Design the fixed upper half of an inverter's data cable box.

- Datum: on the housing's underside, above the middle of the box; x right, y back, depths downward, mm.
- Housing floor: 3 thick, M4 blind threads at (±46, ±33), a 25 hole at (34, 0) for a cable. A rubber bung of 20 closes the way round that cable.
- Removable box: 126 x 96 outside, corners R6, wall 2.5, rim at depth 11. It comes up from below and must be guided and sealed.
- Locking fork: slides in from the front over 80 of length. Its arms are 140.6 apart inside; lips reach in to x ±64, with their undersides at depth 7.7. It must draw the box up and hold it.
- Circuit board: 102 x 76, fixed at (±34, ±33), face at depth 14.
- Water jets (IP66), salt air, -30 to 60 °C.
- 20,000 a year.

This piece seals twice, upward to the housing and outward to the box, and it also carries the lock.

Glass-filled PBT keeps its size in damp air, and in a V-0 grade, which must be ordered as such, it is flame retardant. It is injection moulded, with two slides for the gaps above the rails.

The plate is 126 x 96 and 4 thick. A groove 1.6 deep squeezes a 2 mm gasket by a fifth, and the four screws lie inside that seal. A hollow spigot, 118 x 88 with 2.5 walls, reaches down to depth 22. It guides the box over 11 and leaves 1.5 all round for a lip seal.

Rails 3 thick stand out to x ±70, their flat side on the joint. That leaves the fork's lips 0.3 of play. The front 5 of each rail is a ramp, so that pushing the fork home draws the box up.

Four posts with 2.3 pilot holes take the board's tapping screws. A collar of 24, bored 20, lines the cable's hole in the floor and holds the bung.

The model, in CadQuery:

```python
"""Comms base."""

import cadquery as cq

DRAFT = 1
LEAST_DRAFT = 0.5
PLASTIC = 2.5
ROOT_R, TIGHT_R = 0.8, 0.5  # inside corners of mouldings and castings; the smaller where another piece comes near
CLEAR = {3: 3.4, 4: 4.5, 5: 5.5, 6: 6.6}
GROOVE_W = 4.6
BAND_GAP = 1.5
POST_D, POST_PILOT = 6, 2.3  # bosses for 2.9 tapping screws
BASE_T = 4
BASE_GROOVE_INSET = 1.2
BASE_GROOVE_DEPTH = 1.6
BASE_GROOVE_R = 4
COMMS_W = 126
COMMS_D = 96
COMMS_R = 6
COMMS_TOP = -11
RAIL_W = 140
RAIL_L = 80
RAIL_T = 3
RAIL_RAMP = 5
SPIGOT_Z = -22
SPIGOT_W, SPIGOT_D, SPIGOT_R = COMMS_W - 2 * (PLASTIC + BAND_GAP), COMMS_D - 2 * (PLASTIC + BAND_GAP), COMMS_R - PLASTIC - BAND_GAP
COMMS_BASE_SCREWS, COMMS_POSTS, COMMS_POST_Z = (92, 66), (68, 66), -14
COMMS_DUCT_AT = (34, 0)
COMMS_DUCT_D = 24
COMMS_DUCT_BORE = 20
COMMS_DUCT_H = 6


def level(z):
    return cq.Workplane("XY", origin=(0, 0, z))


def rounded(width, height, radius):
    return cq.Sketch().rect(width, height).vertices().fillet(radius).reset()


def track(path, width, depth):
    """A rounded frame about its middle line: a gasket or its groove."""
    outer = rounded(path[0] + width, path[1] + width, path[2] + width / 2)
    inner = rounded(path[0] - width, path[1] - width, path[2] - width / 2)
    return level(0).placeSketch(outer).extrude(depth).cut(level(0).placeSketch(inner).extrude(depth))


def base_seal(width, depth):
    """The middle line of the gasket between a base and the housing."""
    inset = BASE_GROOVE_INSET + GROOVE_W / 2
    return width - 2 * inset, depth - 2 * inset, BASE_GROOVE_R


COMMS_SEAL = base_seal(COMMS_W, COMMS_D)


def lock_rails(between):
    """The two rails above the joint; their front ends are ramps, on which the lock draws the box up."""
    half = RAIL_L / 2
    section = [(-half, 0), (half, 0), (half, RAIL_T), (RAIL_RAMP - half, RAIL_T), (-half, RAIL_T / 2)]
    return (
        cq.Workplane("YZ", origin=(0, 0, COMMS_TOP))
        .polyline(section)
        .close()
        .extrude(RAIL_W, both=True)
        .intersect(level(0).placeSketch(rounded(RAIL_W, RAIL_L, 2)).extrude(SPIGOT_Z))
        .cut(level(0).rect(between, COMMS_D).extrude(SPIGOT_Z))
    )


spigot_h = -SPIGOT_Z - BASE_T
spigot = level(SPIGOT_Z).placeSketch(rounded(SPIGOT_W, SPIGOT_D, SPIGOT_R)).extrude(spigot_h, taper=-LEAST_DRAFT)
cavity = (
    level(SPIGOT_Z)
    .placeSketch(rounded(SPIGOT_W - 2 * PLASTIC, SPIGOT_D - 2 * PLASTIC, 1))
    .extrude(spigot_h, taper=LEAST_DRAFT)
)
posts = level(-BASE_T).rarray(*COMMS_POSTS, 2, 2).circle(POST_D / 2).extrude(COMMS_POST_Z + BASE_T, taper=DRAFT)

base = (
    level(0)
    .placeSketch(rounded(COMMS_W, COMMS_D, COMMS_R))
    .extrude(-BASE_T, taper=DRAFT)
    .union(spigot)
    .union(lock_rails(SPIGOT_W - PLASTIC))
    .cut(cavity)
    .union(posts)
)

# roots of the spigot, its inside and the posts under the floor, then of the two rails
floor_roots = cq.selectors.BoxSelector((-60, -45, -BASE_T - 0.1), (60, 45, -BASE_T + 0.1))
right_rail = cq.selectors.BoxSelector((58, -41, COMMS_TOP - 1), (60, 41, COMMS_TOP + RAIL_T + 1))
left_rail = cq.selectors.BoxSelector((-60, -41, COMMS_TOP - 1), (-58, 41, COMMS_TOP + RAIL_T + 1))
base = base.edges(floor_roots + right_rail + left_rail).fillet(ROOT_R)

# lines the cable's hole in the floor
duct = level(0).center(*COMMS_DUCT_AT).circle(COMMS_DUCT_D / 2).extrude(COMMS_DUCT_H, taper=DRAFT)
bore = level(-BASE_T).center(*COMMS_DUCT_AT).circle(COMMS_DUCT_BORE / 2).extrude(BASE_T + COMMS_DUCT_H, taper=DRAFT)
base = base.union(duct).cut(bore).cut(track(COMMS_SEAL, GROOVE_W, -BASE_GROOVE_DEPTH))

# the groove's floor and the duct's foot
groove_floor = cq.selectors.BoxSelector(
    (-COMMS_W / 2, -COMMS_D / 2, -BASE_GROOVE_DEPTH - 0.1), (COMMS_W / 2, COMMS_D / 2, -BASE_GROOVE_DEPTH + 0.1)
)
duct_foot = cq.selectors.BoxSelector(
    (COMMS_DUCT_AT[0] - 1, COMMS_DUCT_AT[1] - 1, -0.1), (COMMS_DUCT_AT[0] + 1, COMMS_DUCT_AT[1] + 1, 0.1)
)
base = base.edges(groove_floor + duct_foot).fillet(TIGHT_R)

pilots = (
    level(COMMS_POST_Z)
    .rarray(*COMMS_POSTS, 2, 2)
    .circle(POST_PILOT / 2)
    .extrude(-COMMS_POST_Z - PLASTIC, taper=LEAST_DRAFT)
    .faces(">Z")
    .edges()
    .fillet(ROOT_R)
)
screws = level(0).rarray(*COMMS_BASE_SCREWS, 2, 2).circle(CLEAR[4] / 2).extrude(-BASE_T)

result = base.cut(pilots).cut(screws)
```
